Between a gripper finger's heel and the flat hardened plate that pushes it, a roller must carry 71 N while the finger swings 20°, up to 180 times a minute. It turns on a fixed 3.5 mm hardened pin in a 5 mm wide fork; measured from the pin's axis, the fork's cheeks reach 3 mm towards the plate and its floor lies 3.9 mm away on the other side. Grease is applied once, at assembly, where either end may go in first, and a year's production takes 12,000.

The roller has to stand clear of the 3 mm cheeks and still turn inside the 3.9 mm floor. A diameter of 7 mm gives 0.5 mm and 0.4 mm. Its length of 4.8 mm leaves 0.2 mm in the fork.

With 0.15 mm edge chamfers, 4.5 mm of the length bears on the plate. The contact pressure is 0.418 × √(71 / 4.5 × 206,000 / 3.5), about 400 MPa. That calls for a hard surface, so it is turned from 16MnCr5, case-hardened and ground. The core stays tough in a wall of only 1.7 mm.

The 3.55 mm bore leaves 0.05 mm for grease round the pin. Both ends are alike, so it cannot be fitted the wrong way round.

The model, in CadQuery:

```python
"""Side roller."""

import cadquery as cq

HOLE_CHAMFER = 0.3  # lead-in at both ends of the bore
SIDE_ROLLER_D, SIDE_ROLLER_BORE, SIDE_ROLLER_L = 7, 3.55, 4.8
ROLLER_CHAMFER = 0.15
d = SIDE_ROLLER_D
bore = SIDE_ROLLER_BORE
length = SIDE_ROLLER_L

result = (
    cq.Workplane("XY")
    .circle(d / 2)
    .extrude(length)
    .edges("%CIRCLE")
    .chamfer(ROLLER_CHAMFER)
    .faces(">Z")
    .workplane()
    .hole(bore)
    .edges("%CIRCLE")
    .edges(cq.selectors.RadiusNthSelector(0))
    .chamfer(HOLE_CHAMFER)
)
```
